A tracked robot drags loads from a hook at its tail. The hook turns on a cross pin, and this part holds one end of that pin off the tail wall.

- Pin: 20 mm, horizontal, its axis 28 mm behind the wall's outer face.
- Wall: 6.35 mm mild steel, flat from 36 mm below the pin axis to 118 mm above it.
- The 19 mm thick hook swings beside the part; the two parts on one pin stand 20 mm apart. Fully open, the hook touches the wall between them, 16 mm below the pin axis.
- Pull: 3.7 kN straight back. The two share it, but either must bear all of it.
- A spring leg sweeps past behind the pin, from 72 degrees above level to 18 degrees below. Stay within 38 mm of the pin axis there.
- Outdoors, wet and muddy.
- 240 a year.

The wall is weldable steel and the pull goes straight away from it, so a flat plate welded on edge does the job without screws through a sealed tub. I cut it by laser from 12.7 mm S355.

The root is 60 mm tall, from 30 mm below the pin axis to 30 mm above, which keeps the weld on the flat of the wall. The plate tapers to 44 mm at the free end, with 18 mm corner radii. Its rear outline then stays within 27 mm of the pin axis, well inside the spring leg's sweep.

The hook has only 0.5 mm at each side and swings down to the wall, so no weld bead may stand between the two plates. A square root would call for a fillet on both sides, and the inner one would block the hook. So the root has a 10 mm bevel at 45 degrees along the side away from the hook, milled after cutting, and is filled from that side only. The 2.7 mm left of the root stands against the wall and keeps the weld from running through. The plate is the same above and below the pin axis, so one part serves both ends of the pin: the second is turned over, and its bevel faces outward too.

The hole is 20.4 mm, so the pin still slides in after welding and painting. Beside it, 31 × 12.7 mm of metal is left. With all 3.7 kN on one plate that is 9 MPa of tension. The hook then pulls 16 mm to one side of the plate's middle, which adds 73 MPa of bending: 82 MPa in all, where S355 yields at 355. The weld is 10 mm deep and 60 mm long, and the hook pulls 17.7 mm to one side of its middle. Tension and bending together make 72 MPa there, where the mild steel of the wall yields at 235. The pin bears on the hole with 15 MPa on average, and with about 130 MPa at the edge next to the hook. Strength does not set the thickness; the plate is simply stout for a part at the tail.

CAD program (CadQuery, mm):

```python
"""Hook lug, drawn lying flat: the origin is on the pin's axis, x points away from the wall and y points up."""

import cadquery as cq

PLATE_13 = 12.7
TAIL_Y = 582
HOOK_Y = TAIL_Y + 28
HOOK_PIN = 20
ROOT_BEVEL = 10

result = (
    cq.Workplane("XY")
    .polyline([(TAIL_Y - HOOK_Y, -30), (24, -22), (24, 22), (TAIL_Y - HOOK_Y, 30)])
    .close()
    .extrude(PLATE_13)
    .edges("|Z and >X")
    .fillet(18)
    .faces(">Z")
    .workplane(origin=(0, 0, 0))
    .hole(HOOK_PIN + 0.4)
    # The side at z = 0 faces away from the hook, and the root is welded from there only.
    .edges("<X and <Z")
    .chamfer(ROOT_BEVEL)
)
```
